Operators steady themselves, or the console, by a handle that hangs under a flat steel face. One M8 screw comes down through that face and projects 18 mm below it. Take its axis as datum: the console's side wall is 58 mm away at 20 mm below the face and recedes further down. The handle may be pulled sideways with 250 N anywhere along its length, by hands in wet or oily gloves. It is used all day in coolant mist. The yearly need is 60.

A gloved hand needs something round, warm to the touch and indifferent to coolant. Acetal rod does this without any coating, and at 60 a year turning needs no mould.

I make it 42 mm in diameter and 128 mm long. That fills a gloved hand, leaves its full width room and keeps 37 mm free for the knuckles beside the console. Both ends have 4 mm chamfers, so no sharp edge meets the palm. But acetal is slippery: off a smooth end, an oily glove that also pulls downward can slide. So the lower end has a collar, 54 mm in diameter and 8 mm long, whose rounded shoulder stands out 6 mm under the hand. It leaves 120 mm above it for the hand's width. Down there the console's wall is over 80 mm from the axis, so the knuckles keep their room. The grip is turned from 60 mm bar.

The thread is cut straight into the plastic, M8 and 22 mm deep, so the 18 mm screw never reaches the bottom. The worst pull is at the free end: 250 N × 128 mm = 32 N m. The grip then pivots on the edge of its upper face, 17 mm from the axis, and the screw is pulled with 1.9 kN. Over half the thread's cylinder, 226 mm², that is about 8 MPa in shear, low for acetal, so no metal insert is needed. But with the screw alone, only friction keeps the grip from turning, and acetal creeps, so the clamping force fades and a twisting hand can unscrew it. So a stainless steel pin, ISO 2338 4 × 16, is pressed 11 mm deep into the upper face, 12 mm from the axis, and stands 5 mm proud. At worst, 250 N at the collar's edge twist the grip with 6.8 N m and load the pin with 0.56 kN. That presses the acetal with 13 MPa on average and four times as much at the face, 51 MPa; it yields at about 65 MPa. I ask the console's designer for a matching 4.2 mm hole through the steel, 12 mm from the screw's axis. The grip is round, so the hole may lie on any side.

The part in CadQuery (millimetres):

```python
"""Console grip."""

import cadquery as cq

GRIP_D = 42
GRIP_LENGTH = 128
COLLAR_D, COLLAR_H = 54, 8  # keeps an oily glove from sliding off
PIN_D, PIN_DEPTH, PIN_AT = 4, 11, (0, 12)  # ISO 2338 4 x 16, 5 proud; keeps the grip from turning on its screw
PIN_GRIP = 0.1  # a press fit in acetal
PITCH = {3: 0.5, 4: 0.7, 5: 0.8, 6: 1, 8: 1.25, 10: 1.5, 12: 1.75, 16: 2}


def tapped(body, m, depth):
    """Blind threads, with three pitches of drilled hole under them."""
    drill = round(m - PITCH[m] + 0.01, 1)
    return (
        body.faces(">Z").workplane(origin=(0, 0, 0)).hole(m, depth)
        .faces(">Z").workplane(origin=(0, 0, 0)).hole(drill, depth + 3 * PITCH[m])
    )


r, collar, shoulder = GRIP_D / 2, COLLAR_D / 2, COLLAR_H - GRIP_LENGTH
grip = (
    cq.Workplane("XZ")
    .moveTo(0, -GRIP_LENGTH)
    .lineTo(collar - 4, -GRIP_LENGTH)
    .lineTo(collar, 4 - GRIP_LENGTH)
    .lineTo(collar, shoulder - 3)
    .tangentArcPoint((collar - 3, shoulder), relative=False)
    .lineTo(r + 2, shoulder)
    .tangentArcPoint((r, shoulder + 2), relative=False)
    .lineTo(r, -4)
    .lineTo(r - 4, 0)
    .lineTo(0, 0)
    .close()
    .revolve(360, (0, 0, 0), (0, 1, 0))
)
grip = tapped(grip, 8, 22)
grip = (
    grip.faces(">Z")
    .workplane(origin=(0, 0, 0))
    .pushPoints([PIN_AT])
    .hole(PIN_D - PIN_GRIP, PIN_DEPTH)
)

result = grip
```
